An anode at 780 °C and 300 V draws up to 0.6 A through a plug-in contact, which this part provides; 200 a year. Distances run down from the floor of its seat in the anode. The seat is 4.9 mm across and 4.5 mm deep. Above the floor is a 0.9 mm web, through which a 4-40 × 1/8 inch screw enters from above.

The socket, a plain 3.2 mm bore from 17.1 to 29.1 mm down, floats 0.3 mm sideways but has no spring. On the way it passes earthed plates: a 6 mm wide notch from 5.3 to 7.0 mm, and a 5.5 mm hole from 7.0 to 9.0 mm. Keep 0.5 mm clear after 0.5 mm of sideways float. Plugging in pushes with up to 50 N. The anode's heat moves the seat about 0.25 mm sideways, in one known direction. In the vacuum chamber, no blind hole may trap air.

A socket without a spring calls for a split pin. It is turned from annealed Inconel 718 rod to 3.175 mm, with a swell at the tip, and slit 0.5 mm wide and 7.6 mm deep. The swell is milled oval, to 3.26 mm over the prongs' backs, so each prong closes by 0.03 mm. With a lever of 6.35 to 7.15 mm, depending on where the swell bears, that gives 19 to 28 N and at most about 350 MPa at nominal size, against roughly 1000 MPa of yield when cold and age-hardened. Along the slit the oval is only 3.15 mm, so the corners stay off the bore. Turned to lie along the seat's movement, the slit spares the prongs.

In cold-drawn 304, with roughly 450 MPa of yield when cold, the prongs would not keep their grip. Heat flows down the pin from the anode: even with the swell held at 20 °C, conduction would bring the slit's end to about 250 °C, and in a vacuum, touching the bore at only two spots, the prongs run hotter still. Beyond about 300 °C cold-drawn 304 relaxes. So the pin is of Inconel 718, which keeps most of its spring to about 650 °C. It is age-hardened in a vacuum after all cutting, which shrinks the oval by only 0.003 mm.

That is enough for the prongs. Pressed with 19 N, metal of some 2000 MPa hardness touches over a spot at least 0.11 mm across, and two such spots hold heat back like 36 mm of pin. From the swell it is 6.6 mm to the slit's end and 21.3 mm to the collar. With the socket at 20 °C, the slit's end then reaches 20 + 760 × (36 + 6.6) / (36 + 21.3), or about 585 °C, and with the socket at 200 °C about 630 °C, before the pin's own radiation cools it. The collar, at 780 °C, does soften, but it has no spring to keep.

At 26.6 mm long, the pin enters the socket by 9.5 mm. A collar, 4.8 mm across and 4.3 mm long, sits wholly in the anode and leaves 1 mm of wall round the thread.

The drill runs on below the collar. The pin's own 3.175 mm would leave 0.46 mm of wall there, so a 3.6 mm neck makes it 0.7 mm. A 1 mm cross hole opens just below the anode and vents the bottom.

The model, in FreeCAD:

```python
"""Anode contact of Inconel 718, with its tip at Z = 0 and the floor of its seat in the anode at Z = CONTACT_L."""

import FreeCAD as App
import Part
from FreeCAD import Vector

INCH = 25.4
UNC4_D = 0.112 * INCH
CONTACT_D, CONTACT_L = INCH / 8, 26.6
SLIT_W = 0.5
SLIT_L = 7.6
LEAD_W, LEAD_L = 0.25, 0.45  # lead-in
SWELL_D, SWELL_L = 3.35, 2  # turned on the tip, and milled to an oval that bears on the prongs' backs
SOCKET_BORE, PRONG_GRIP = 3.2, 0.06  # the oval gauges 0.06 +-0.015 over the bore: each prong presses with 19 to 28 N
OVAL_SHIFT = (SOCKET_BORE + PRONG_GRIP - CONTACT_D) / 2
COLLAR_D, COLLAR_L = 4.8, 4.3  # lies wholly inside the anode
NECK_D, NECK_L = 3.6, 2.2
CONTACT_TAP_DEPTH, CONTACT_DRILL_DEPTH, UNC4_DRILL = 4.2, 5.7, 2.25  # full thread ends 0.3 past the screw's tip
VENT_D, VENT_DEPTH = 1, 5.1  # lets the vacuum into the blind hole

collar_z = CONTACT_L - COLLAR_L
neck_z = collar_z - NECK_L
profile = Part.makePolygon([
    Vector(0, 0, 0),
    Vector(SWELL_D / 2 - LEAD_W, 0, 0),
    Vector(SWELL_D / 2, 0, LEAD_L),
    Vector(CONTACT_D / 2, 0, SWELL_L),
    Vector(CONTACT_D / 2, 0, neck_z),
    Vector(NECK_D / 2, 0, neck_z),
    Vector(NECK_D / 2, 0, collar_z),
    Vector(COLLAR_D / 2, 0, collar_z),
    Vector(COLLAR_D / 2, 0, CONTACT_L),
    Vector(0, 0, CONTACT_L),
    Vector(0, 0, 0),
])
contact = Part.Face(profile).revolve(Vector(0, 0, 0), Vector(0, 0, 1), 360)

slit = Part.makeBox(2 * SWELL_D, SLIT_W, SLIT_L, Vector(-SWELL_D, -SLIT_W / 2, 0))

# what the milling of the oval takes off the back of one prong
milled = Part.makeBox(2 * SWELL_D, SWELL_D, SWELL_L, Vector(-SWELL_D, SLIT_W / 2, 0)).cut(
    Part.makeCylinder(CONTACT_D / 2, SLIT_L, Vector(0, OVAL_SHIFT, 0))
)

tap = Part.makeCylinder(UNC4_D / 2, CONTACT_TAP_DEPTH, Vector(0, 0, CONTACT_L - CONTACT_TAP_DEPTH))
drill = Part.makeCylinder(UNC4_DRILL / 2, CONTACT_DRILL_DEPTH, Vector(0, 0, CONTACT_L - CONTACT_DRILL_DEPTH))

vent = Part.makeCylinder(
    VENT_D / 2, 2 * COLLAR_D, Vector(0, -COLLAR_D, CONTACT_L - VENT_DEPTH), Vector(0, 1, 0)
)

contact = contact.cut(slit)
contact = contact.cut(milled)
contact = contact.cut(milled.mirror(Vector(0, 0, 0), Vector(0, 1, 0)))
contact = contact.cut(tap)
contact = contact.cut(drill)
contact = contact.cut(vent)

result = contact
Part.show(result)
```
